A walking robot trails its mains cable from the tail. The cable hangs in a wire sock with a shackle, and we need an anchorage so that the frame, not the plug, takes any pull.

The place is the underside of the rearmost frame tube: 40 mm square, running crosswise, with 6 mm corner radii. Its bottom face is 424 mm above the ground. Take the tube's centreline as datum. A thin panel covers the tube's rear face, to 22 mm behind the centreline, and the shackle must swing clear of it. The shackle's pin is 20 mm.

The worst pull comes when one of the robot's own feet treads on the cable: 9.2 kN, in any direction from straight back to straight down, or out to either side, where the feet stand. One piece is needed. It works outdoors in dust.

A pull straight down is the hard case, because it bends the lug where it leaves the tube. I make it a flat plate, 15 mm S355, laser-cut and welded under the tube.

The root is 28 mm deep, which is just the flat of the tube between its corner radii, and 120 mm long. The hole sits 60 mm behind the centreline, so its edge is 15 mm clear of the panel. The shackle pulls on the rim, 33 mm behind the hole's centre, and from there the lever to the root's edge is 79 mm: 9,200 N × 79 mm / (120 × 15² / 6) = 162 MPa, against a yield of 355.

From the root the plate tapers to a 43 mm radius round a 46 mm hole, leaving a rim of 20 mm for the shackle's bow. The hole's edges are broken as well as the outline's.

The hole is this wide so that the shackle's ears, some 40 mm across, pass through it. The bow then sits in the hole and the pin in the sock's eye, and the shackle hangs freely. A 22 mm hole would take only the pin, which would stand upright in it, so that the shackle could not hang. It would stick out level and carry a pull straight down some 60 mm beyond the hole's centre. Beside such a hole, in a 12 mm plate with a 32 mm radius, the steel would see 9,200 N × 60 mm / (42 × 12² / 6) = 548 MPa, far over its yield. Beside this one it sees 9,200 N × 33 mm / (40 × 15² / 6) = 202 MPa.

CAD program (OpenSCAD, mm):

```openscad
// Tether lug. The tether's cable sock is shackled here, with a slack loop up to the inlet, so that the frame takes its pull: 9.2 kN from a leg that treads on it.
// The rear is toward -x, and x = 0 lies under the tube's centreline; z = 0 is the lug's underside, 35 mm below that line.

$fn = 192;

TUBE = 40;
TUBE_R = 6;
EDGE_BREAK = 0.3;
TETHER_W = 120;
TETHER_REACH = 60;
TETHER_R = 43;
TETHER_HOLE = 46;  // the shackle's bow goes through it, so that the shackle can hang
TETHER_T = 15;

eps = 0.01;
root = TUBE / 2 - TUBE_R;

module outline() {
    hull() {
        translate([-TETHER_REACH, 0]) circle(r = TETHER_R);
        square([2 * root, TETHER_W], center = true);
    }
}

// A convex plate with the edges of its outline broken.
module plate(thickness, edge) {
    hull() {
        translate([0, 0, edge]) linear_extrude(thickness - 2 * edge) children();
        linear_extrude(thickness) offset(delta = -edge) children();
    }
}

// The cutter for a round opening with broken edges.
module opening(diameter, thickness, edge) {
    r = diameter / 2;
    rotate_extrude()
        polygon([
            [0, -eps],
            [r + edge + eps, -eps],
            [r, edge],
            [r, thickness - edge],
            [r + edge + eps, thickness + eps],
            [0, thickness + eps]
        ]);
}

difference() {
    plate(TETHER_T, EDGE_BREAK) outline();
    translate([-TETHER_REACH, 0, 0]) opening(TETHER_HOLE, TETHER_T, EDGE_BREAK);
}
```
